- Removable front cover for the right side of a robot's rear housing. Behind it is a mains power supply; to its left is an open recess with syringe pumps.
- Datum: x from machine centre, y rearward from the robot's front panel, z from the bench.
- Lower shelf, earthed: front lip at y = 501.5, z = 596 to 616, M4 threads at x = 225 and 610, z = 603.
- Upper shelf: top at z = 798, M4 threads at (x, y) = (275, 513) and (610, 513). A cable chain slides on it, from y = 521 to 539.
- Housing's top cover: front edge down to z = 832, underside of its roof at z = 868.5. It is fitted after this cover.
- Right side frame: inner face x = 640.
- Recess edge: starts at x = 204, z = 596 and leans outward 14.5° from vertical. The recess has a back panel at y = 533, and the side between it and the cover must be closed from about z = 622 to 759.
- Robot arms pass in front, reaching y = 494.
- No working load; wiped with 70% ethanol.
- 300 a year.

Someone looking into the pump recess must not see or reach past its edge to the mains supply. So the cover has a face and also a side wall. Along the slanted edge the sheet turns back 32 mm and ends 1 mm in front of the recess's back panel.

I cut it from 1.5 mm steel and bend it. The face is 199 mm high, and 435 mm wide at the foot. It stops 1 mm short of the side frame's inner face.

At the top a flange turns back over the upper shelf and ends 1.25 mm short of the cable chain. The cover hangs on it while the screws go in, and its two screws are driven from above, with the housing's top cover off. Two more go through the face into the lower shelf's lip.

The face's outside is at y = 500, flat against the lip. That leaves 6 mm to the passing arms, enough for low screw heads. All four holes are 4.5 mm for M4, which gives a little room to line up the edges.

The cover is painted steel in front of a mains supply, and with plain screws the paint can insulate it from them and from the shelf, so that nothing surely earths it. The drawing therefore keeps an 8 mm circle round each lower hole free of paint on the outside, and calls for an M4 toothed lock washer under each of those two heads. The teeth bite into the bare steel and the head, and the screw leads on to the earthed shelf, whose designer I ask to keep those two threads free of paint. The circle is no wider than the washer, which leaves hardly any bare steel to rust. With the 0.8 mm washer a 2.2 mm button head stands out 3 mm, which still clears the arms by 3 mm.

The model, in FreeCAD:

```python
"""Right door."""

from math import radians, tan
import FreeCAD as App
import Part
from FreeCAD import Vector

BACK = Vector(0, 1, 0)
UP = Vector(0, 0, 1)
CLEAR = {2: 2.4, 2.5: 2.9, 3: 3.4, 4: 4.5, 5: 5.5}
INNER = 640
SKIN = 1.5
HOUSE_Y = 500
PUMP_SHELF = (HOUSE_Y + SKIN, 616)
CHAIN_SHELF = (HOUSE_Y + SKIN, 798)
SHELF_LIP = 20
SHELF_DROP = 13
PANEL_LOW = PUMP_SHELF[1] - SHELF_LIP
DOOR_X, RECESS_X, RECESS_SLANT = (225, 610), 201, 14.5
DOOR_TOP_SCREWS = [(x, HOUSE_Y + 13) for x in (275, 610)]


def prism(outline, direction):
    return Part.Face(Part.makePolygon(outline + outline[:1])).extrude(direction)


def bent(path, t, span):
    """Sheet along a middle line, with an inside radius of one thickness."""
    start, corner, end = path
    u = (start - corner).normalize()
    v = (end - corner).normalize()
    centre = corner + (u + v) * (1.5 * t)
    middle = (u + v).normalize()

    def bend(r):
        return [centre - v * r, centre - middle * r, centre - u * r]

    outer, inner = bend(2 * t), bend(t)
    start_out, start_in = start - v * (t / 2), start + v * (t / 2)
    end_out, end_in = end - u * (t / 2), end + u * (t / 2)
    wire = Part.Wire([
        Part.makeLine(start_out, outer[0]),
        Part.Arc(*outer).toShape(),
        Part.makeLine(outer[2], end_out),
        Part.makeLine(end_out, end_in),
        Part.makeLine(end_in, inner[2]),
        Part.Arc(*reversed(inner)).toShape(),
        Part.makeLine(inner[0], start_in),
        Part.makeLine(start_in, start_out),
    ])
    return Part.Face(wire).extrude(span)


def drill(d, depth, direction, points):
    return [Part.makeCylinder(d / 2, depth, p, direction) for p in points]


top, y, z = CHAIN_SHELF[1] - 3, HOUSE_Y + SKIN / 2, CHAIN_SHELF[1] + SKIN / 2
along = App.Rotation(BACK, RECESS_SLANT).multVec(UP)
across = BACK.cross(along)
edge = Vector(RECESS_X + 3, HOUSE_Y, PANEL_LOW)

panel = prism([Vector(px, HOUSE_Y, pz) for px, pz in [
    (edge.x, PANEL_LOW), (INNER - 1, PANEL_LOW), (INNER - 1, top),
    (edge.x + (top - PANEL_LOW) * tan(radians(RECESS_SLANT)), top)]], BACK * SKIN)
side = bent([edge + along * 26 + across * a + BACK * b
             for a, b in [(10, SKIN / 2), (-2.5, SKIN / 2), (-2.5, 32)]], SKIN, along * (168 - 26))
lip = bent([Vector(262, a, b) for a, b in [(y, top - 5), (y, z), (y + 19, z)]],
           SKIN, Vector(INNER - 4 - 262, 0, 0))
door = panel.multiFuse([side, lip]).removeSplitter()

holes = drill(CLEAR[4], SKIN, UP, [Vector(px, py, CHAIN_SHELF[1]) for px, py in DOOR_TOP_SCREWS])
# Toothed washers on bare steel earth the door here: no paint within 8 mm circles on the outside
holes += drill(CLEAR[4], SKIN, BACK, [Vector(px, HOUSE_Y, PUMP_SHELF[1] - SHELF_DROP) for px in DOOR_X])

result = door.cut(holes)
Part.show(result)
```
